Two magnetic read heads and a small bearing need a common carrier at the rear of a robot joint. Zero is the top of the three pillars it rests on; up is toward the drive board.

1. Pillars: M3, radius 46.5 mm, at 60, 180 and 300°. Three more stand on the part and screw through it.
2. A 20 mm tube turns in the middle, in a flanged bearing 27 mm across and 4 wide. The flange lies on top; a spring presses it down with 20 N.
3. The tube, not the pillars, must set the part's centre.
4. Read heads, 3 mm thick: one below at 85°, one above at 155°, each with two M2 screws 11 mm apart, their middle at radius 24.5. The lower magnet's face is at −3.5; the upper magnet is set to its head at assembly.
5. Limits: a ledge at radius 52.5, a metal block at +4.

800 a year.

Nothing here asks for more than a flat disc, so it is laser cut from 3 mm 5052 sheet, then drilled, tapped and bored on the mill. Aluminium does not disturb the magnets.

At 3 mm the sheet stays 1 mm below the metal block. It also gives the M2 screws 7.5 turns of thread. The disc is 103 mm across, which puts 5 mm of metal outside the pillars' centres and leaves 1 mm to the ledge.

The 27 mm bore is finished by boring, since the bearing is pressed in and a laser edge is neither round nor square enough. The pillar holes are 3.4 mm for M3. That lets the disc float 0.2 mm to each side, so the tube centres it before the upper pillars clamp it.

The lower head ends at −3, which gives its magnet a 0.5 mm reading gap.

The model, in CadQuery:

```python
"""Encoder bracket 32."""

import math
import cadquery as cq

CLEARANCE = {2: 2.4, 3: 3.4, 4: 4.5, 5: 5.5, 6: 6.6, 8: 9}  # ISO 273, medium
BRACKET = 3
PILLAR_ANGLE, HEAD_ANGLES, HEAD_SCREWS = 60, (85, 155), 11

pillar_r = 46.5
rear_r = 15
tube_ball = ("F6704", 27)
code_r = rear_r + 6.5


def sin(degrees):
    return math.sin(math.radians(degrees))


def cos(degrees):
    return math.cos(math.radians(degrees))


def pair(r, angle, apart):
    return [(r * cos(angle) - y * sin(angle), r * sin(angle) + y * cos(angle)) for y in (-apart / 2, apart / 2)]


def head_points(angle):
    return pair(code_r + 3, angle, HEAD_SCREWS)


bracket_r = pillar_r + 5

result = (
    cq.Workplane("XY")
    .circle(bracket_r)
    .circle(tube_ball[1] / 2)
    .extrude(BRACKET)
    # pillars
    .faces(">Z").workplane(origin=(0, 0, 0))
    .polarArray(pillar_r, PILLAR_ANGLE, 360, 3)
    .hole(CLEARANCE[3])
    # read heads, M2 threads at their nominal size
    .faces(">Z").workplane(origin=(0, 0, 0))
    .pushPoints([point for angle in HEAD_ANGLES for point in head_points(angle)])
    .hole(2)
)
```
